Our 27 kg floor robot may nudge its neighbours at 0.2 m/s, mostly nose first. Design the soft band that takes the knock.

The datum is the floor under the turning centre, x forward. The band goes round the chassis pan. The pan's sides are at y ±190, its front is an arc of R234 about the centre, its rear an arc of R515 that crosses the centreline at x -224, and its corners are R143. The pan's underside is 12 mm up, and its lower edge is rounded to R9. The body's skin begins 30 mm up, 5 mm outside the pan's wall, and must not be touched first.

Nothing may pass a radius of 250 mm from the centre or come closer than 7 mm to the floor. A 4 mm hex key, pushed along x, must reach a hole in the pan's front at y 53, 24.5 mm up. Indoors and dry; 1,000 a year.

The nudge carries ½ × 27 × 0.2² = 0.54 J. If the foam gives 7 mm, the mean force is 0.54/0.007 = 77 N. The front is therefore 14 mm thick, and its farthest point lies 248 mm from the centre, inside the 250 mm limit. The sides, which are hit less often, get 6 mm. Only 1 mm of that stands outside the body's skin, but a neighbour's nose brings its own foam to the sides.

The rear is 14 mm thick, like the front. With 6 mm there, a robot that backs into another's side would have 2 mm from the two bands before the skins meet: 0.54/0.002 = 270 N, 3.5 times the force in front. With 14 mm, the skins are still 9 + 1 = 10 mm apart when the bands touch, so the foam can give its 7 mm and the force stays at 77 N. The rear corners reach 247 mm from the centre, inside the limit. The charging dock's pins enter the rear skin above the band; the dock's designer is asked to leave the band 8 mm more room, up to 35 mm above the floor.

Self-skinning polyurethane foam comes out of a shut mould with a closed skin, so it needs no cover. The band fills the height from 9 to 30 mm and stands 9 mm proud of the body's skin in front and behind and 1 mm at the sides, so that it touches first. A lip runs under the pan's rounded edge and reaches 6 mm in from the pan's wall, which locates the band in height. Glue on the pan's wall keeps it from dropping off.

The outer face has 1.5° of draft, and the lower edge is rounded to R4. A side pin in the mould forms the 5 mm hole for the key.

CAD program (build123d, mm):

```python
"""Bumper."""

import functools
import math
from build123d import *

SIDES = (1, -1)
UP = (Align.CENTER, Align.CENTER, Align.MIN)
PX = (1, 0, 0)
PY = (0, 1, 0)
PZ = (0, 0, 1)
NZ = (0, 0, -1)
HALF_W, CORNER_R, CORNER_X, REAR_R = 195, 148, 78, 520
CORNER_Y = HALF_W - CORNER_R
DRAFT = 1.5
SKIRT_Z = 30
BUMPER_Z, BUMPER_PROUD, BUMPER_NOSE, BUMPER_TAIL, BUMPER_IN, BUMPER_R = 9, 1, 8, 8, 11, 4  # nose and tail give the foam its travel before the skins meet
PAN_Z, PAN_T, PAN_INSET, PAN_R, PAN_RIM_Z = 12, 3, 5, 6, 35
SHAFT = (-70, 104)
SHEET_T = 2
FRONT_PLATE_X = 110
BELT_CENTRES = 124
BELT_ANGLE = 7.5
LID_MOTOR = (SHAFT[0] + BELT_CENTRES * math.cos(math.radians(BELT_ANGLE)), SHAFT[1] + BELT_CENTRES * math.sin(math.radians(BELT_ANGLE)))
GEARHEAD_L = 42
LID_MOTOR_CASE = (57, 36)
LID_BRAKE = (46, 25)
RELEASE_BACK = GEARHEAD_L + LID_MOTOR_CASE[1] + LID_BRAKE[1] - 7  # from the gearhead's face to the pins of the brake's release lever, where the key's hole starts
RELEASE_Z = 24.5
RELEASE_HOLE = 5


def on(origin, z_dir=PZ, x_dir=None):
    """A place whose z points along z_dir."""
    return Location(Plane(origin, x_dir or (PY if abs(Vector(z_dir).X) > 0.9 else PX), z_dir))


RELEASE_PIVOT = (FRONT_PLATE_X + SHEET_T + RELEASE_BACK, *LID_MOTOR)
RELEASE_WAY = on((*RELEASE_PIVOT[:2], RELEASE_Z), PX)


def plan(inset, z=0, nose=0, tail=0):
    """The body's outline at height z, drawn in by inset; nose carries the front further out, and tail the rear."""
    reach, r = math.hypot(CORNER_X, CORNER_Y), CORNER_R - inset
    front = Vector(CORNER_X, CORNER_Y) * (1 + r / reach) + Vector(nose, 0)
    turn = math.asin(CORNER_Y / (REAR_R - CORNER_R))
    rear = Vector(-CORNER_X - tail - r * math.cos(turn), CORNER_Y + r * math.sin(turn))
    with BuildSketch(Plane.XY.offset(z)) as outline:
        with BuildLine():
            RadiusArc((front.X, -front.Y), (front.X, front.Y), -(reach + r))
            RadiusArc((rear.X, rear.Y), (rear.X, -rear.Y), -(REAR_R - inset))
            for k in SIDES:
                y = k * (HALF_W - inset)
                RadiusArc((front.X, k * front.Y), (CORNER_X + nose, y), -k * r)
                Line((CORNER_X + nose, y), (-CORNER_X - tail, y))
                RadiusArc((-CORNER_X - tail, y), (rear.X, k * rear.Y), -k * r)
        make_face()
    return outline.sketch


@functools.cache
def pan_body(inset, top=PAN_RIM_Z):
    """The pan as a solid: inset 0 is its outside, inset PAN_T its room."""
    floor = plan(PAN_INSET + inset, PAN_Z + inset)
    with BuildPart() as body:
        extrude(floor, top - PAN_Z - inset, dir=PZ)
        fillet(body.faces().sort_by(Axis.Z)[0].edges(), PAN_R + PAN_T - inset)
    return body.part


def bumper_body():
    top = plan(-BUMPER_PROUD, SKIRT_Z, BUMPER_NOSE, BUMPER_TAIL)
    with BuildPart() as body:
        extrude(top, SKIRT_Z - BUMPER_Z, dir=NZ, taper=DRAFT)
        fillet(body.faces().sort_by(Axis.Z)[0].edges(), BUMPER_R)
    return body.part


def bumper_room():
    pan, mouth = pan_body(0), plan(BUMPER_IN, BUMPER_Z)
    with BuildPart() as room:
        add(pan)
        extrude(mouth, PAN_R, dir=PZ, taper=-DRAFT)
    return room.part


def release_way():
    """The hole through rim and band that leads to the brake's lever."""
    with BuildPart() as way:
        with Locations(RELEASE_WAY):
            Cylinder(RELEASE_HOLE / 2, CORNER_X, align=UP)
    return way.part


outside, cuts = bumper_body(), [bumper_room(), release_way()]
with BuildPart() as bumper:
    add(outside)
    add(cuts, mode=Mode.SUBTRACT)

result = bumper.part
```
